Under a tilting head hang an encoder, a slip ring and plugged cables that need enclosing. The enclosure must also carry a cap, to which the operator bolts up to 9 kg of balance discs; their centre is 135 mm from the head's face. The head turns right over, so this weight pulls in every direction.

From the head's face, z away from it:

- z 0: face of 230 mm outside diameter, 206 mm bore, eight M5 threads on a 220 mm circle.
- z 98: cap of 208 mm diameter, with a 183.8 mm spigot 3 mm long and eight M4 screws on a 196 mm circle.
- Contents: up to 182 mm diameter, put in before the enclosure, which must slip over them.

Both screw circles start at 22.5°. Keep its mass near 0.8 kg: the empty head is balanced with the enclosure on, and a lighter or heavier one upsets that. Clean indoor air, 30 a year.

It is a thin tube with a flange at one end and a lip at the other, turned from 6061-T6 tube. Thirty a year don't pay for a casting pattern, and both spigot fits come straight off the lathe.

Nine kilograms at 135 mm bends it with 12 N m. A tube of 208 mm outside and 202 mm inside has a section modulus of about 98,000 mm³, so the stress is near 0.1 MPa. The 3 mm wall is therefore set by handling and turning, not by load, and brings the can to the 0.8 kg that the head's balance counts on.

The flange is 230 mm across and 6 mm thick. Its M5 heads, 8.5 mm wide, stand just clear of the tube, and a driver passes along the outside. A 205.8 mm spigot, 3 mm long, centres the can in the head.

At the far end the wall thickens inward to 184 mm over the last 12 mm. That gives the M4 threads metal all round, guides the cap's spigot, and still lets the 182 mm contents through.

The model, in build123d:

```python
"""Can."""

from collections import namedtuple
from math import cos, radians, sin
from build123d import *

PITCH = {2: 0.4, 3: 0.5, 4: 0.7, 5: 0.8, 6: 1, 8: 1.25, 12: 1.75}
CLEARANCE = {3: 3.4, 4: 4.5, 5: 5.5, 6: 6.6, 8: 9}
COUNTERBORE = {3: 6, 4: 7.5, 5: 10, 6: 11, 8: 14}
LEAD = 0.5  # lead-in chamfer
OCTAGON = 22.5  # start of the rings of eight screws
HEAD_D = 230
HEAD_RECESS_D = 206
CAN_D, CAN_L, CAN_FLANGE_T, CAN_PCD = 208, 98, 6, 220
CAN_BORE, CAN_LIP_D, CAN_LIP_T, CAN_SPIGOT = 202, 184, 12, 3
CAN_CAP_PCD = 196
DOWN = (Align.CENTER, Align.CENTER, Align.MAX)
Holes = namedtuple("Holes", "kind size face spots depth sink through pitch", defaults=(0, False, 0))


def tapped(size, face, spots, depth, through=False, pitch=0):
    return Holes("tap", size, face, spots, depth, 0, through, pitch or PITCH[size])


def screwed(size, face, spots, depth, sink=0):
    """Clearance holes, counterbored by sink."""
    return Holes("screw", size, face, spots, depth, sink, True)


def drilled_depth(holes):
    """A blind hole is drilled on past its thread or its reamed length."""
    return holes.depth + (0 if holes.through else {"tap": 2.5 * holes.pitch, "ream": 1}.get(holes.kind, 0))


def drill_size(holes):
    return {"tap": holes.size - holes.pitch, "screw": CLEARANCE.get(holes.size), "drill": holes.size, "ream": holes.size - 0.2}[holes.kind]


def drill(table):
    """Sinks a table of holes into the part that is being built."""
    for holes in table.values():
        steps = [(CLEARANCE[holes.size] if holes.kind == "screw" else holes.size, holes.depth + 0.5 * holes.through)]
        if drilled_depth(holes) > holes.depth:
            steps.append((drill_size(holes), drilled_depth(holes)))
        if holes.sink:
            steps.append((COUNTERBORE[holes.size], holes.sink))
        with Locations(*(holes.face * Pos(*spot) for spot in holes.spots)):
            for d, depth in steps:
                Cylinder(d / 2, depth, align=DOWN, mode=Mode.SUBTRACT)


def polar(r, angle):
    return r * cos(radians(angle)), r * sin(radians(angle))


def ring(pcd, count, start=0):
    return [polar(pcd / 2, start + 360 * k / count) for k in range(count)]


def top(z):
    return Plane.XY.offset(z)


def under(z):
    return Plane((0, 0, z), x_dir=(1, 0, 0), z_dir=(0, 0, -1))


def contour(turned):
    """A turned piece is (outside, inside): two lists of (diameter, z, corner) with z rising. corner is a chamfer, or a radius if negative.
    Gives the closed outline as (r, z, centre of the arc that ends there)."""
    rows = [(Vector(p[0] / 2, p[1]), p[2] if len(p) > 2 else 0) for p in (*turned[0], *reversed(turned[1]))]
    points = []
    for k, (at, corner) in enumerate(rows):
        back, on = ((rows[(k + step) % len(rows)][0] - at).normalized() * abs(corner) for step in (-1, 1))
        points.append(((at + back).X, (at + back).Y, None))
        if corner:
            points.append(((at + on).X, (at + on).Y, tuple(at + back + on)[:2] if corner < 0 else None))
    return points


def half_section(turned):
    points, edges = contour(turned), []
    for (r0, z0, _), (r1, z1, centre) in zip(points, points[1:] + points[:1]):
        a, b = Vector(r0, 0, z0), Vector(r1, 0, z1)
        if centre:
            c = Vector(centre[0], 0, centre[1])
            edges.append(Edge.make_three_point_arc(a, c + (a + b - c * 2).normalized() * (a - c).length, b))
        elif (a - b).length > 1e-6:
            edges.append(Edge.make_line(a, b))
    return Face(Wire(edges))


def through(d, start, end, lead=LEAD):
    return [(d, start, lead), (d, end, lead)]


CAN = ([(HEAD_RECESS_D - 0.2, -CAN_SPIGOT, LEAD), (HEAD_RECESS_D - 0.2, 0), *through(HEAD_D, 0, CAN_FLANGE_T), (CAN_D, CAN_FLANGE_T), (CAN_D, CAN_L, LEAD)],
       [(CAN_BORE, -CAN_SPIGOT, LEAD), (CAN_BORE, CAN_L - CAN_LIP_T), *through(CAN_LIP_D, CAN_L - CAN_LIP_T, CAN_L)])
CAN_HOLES = {"flange": screwed(5, under(0), ring(CAN_PCD, 8, OCTAGON), CAN_FLANGE_T), "cap": tapped(4, top(CAN_L), ring(CAN_CAP_PCD, 8, OCTAGON), 8)}
turned = CAN
holes = CAN_HOLES

with BuildPart() as piece:
    revolve(half_section(turned), Axis.Z)
    drill(holes or {})

result = piece.part
```
